Four of these connect a spraying drone's body to its two skids. Each leans inward by 22.5° as it rises. Lengths run along the leg from the skid's axis.

- Skid joint: clamps on 20 mm diameter, with a ledge for the leg's end at 11 mm and an M3 cross bolt at 34 mm.
- Body socket: for 20 mm diameter, from 346 mm to its floor at 374 mm, with an M3 cross bolt at 358 mm.
- Both bolts lie in the plane of the lean.
- A clamp that carries the liquid tank grips the leg from 198 to 226 mm.
- Worst landing: 390 N straight up at the skid's axis. Don't count on the tank for support.
- Wet ground and crop chemicals.

Because the leg leans, a landing bends it. At the upper bolt the skid is 358 x sin 22.5° = 137 mm away sideways, so the moment is 390 x 0.137 = 53 N m. The bolt's hole lies in the plane of bending, just where the stress is highest.

With a 2 mm wall and the hole taken out, the tube reaches about 150 MPa. A 1 mm wall would reach 250 MPa before the hole's own concentration is counted, too near the limit. I choose 7075-T6, which yields near 500 MPa, so that a student's bad landing doesn't leave a bent leg.

A straight tube is enough. It is sawn to 363 mm, to stand on the ledge below and reach the socket's floor above. Two 3.2 mm holes are drilled across it in a jig, 23 and 347 mm from the lower end, and it is then anodised.

The model, in FreeCAD:

```python
"""Leg, drawn along z from its lower end at z = 0, which is 11 mm up the leg from the skid's axis."""

import FreeCAD as App
import Part
from FreeCAD import Vector

X = Vector(1, 0, 0)
LEG_D = 20
LEG_WALL = 2
LEG_FROM = 11
LEG_TO = 374
LEG_BOLTS = (34, 358)


def pegs(places, way, d, length):
    """Round bosses or holes from each place along a way."""
    return [Part.makeCylinder(d / 2, length, Vector(*at), way) for at in places]


def tube(d, bore, length):
    return Part.makeCylinder(d / 2, length).cut(Part.makeCylinder(bore / 2, length))


leg = tube(LEG_D, LEG_D - 2 * LEG_WALL, LEG_TO - LEG_FROM)
leg = leg.cut(pegs([(-LEG_D, 0, z - LEG_FROM) for z in LEG_BOLTS], X, 3.2, 2 * LEG_D))

result = leg
Part.show(result)
```
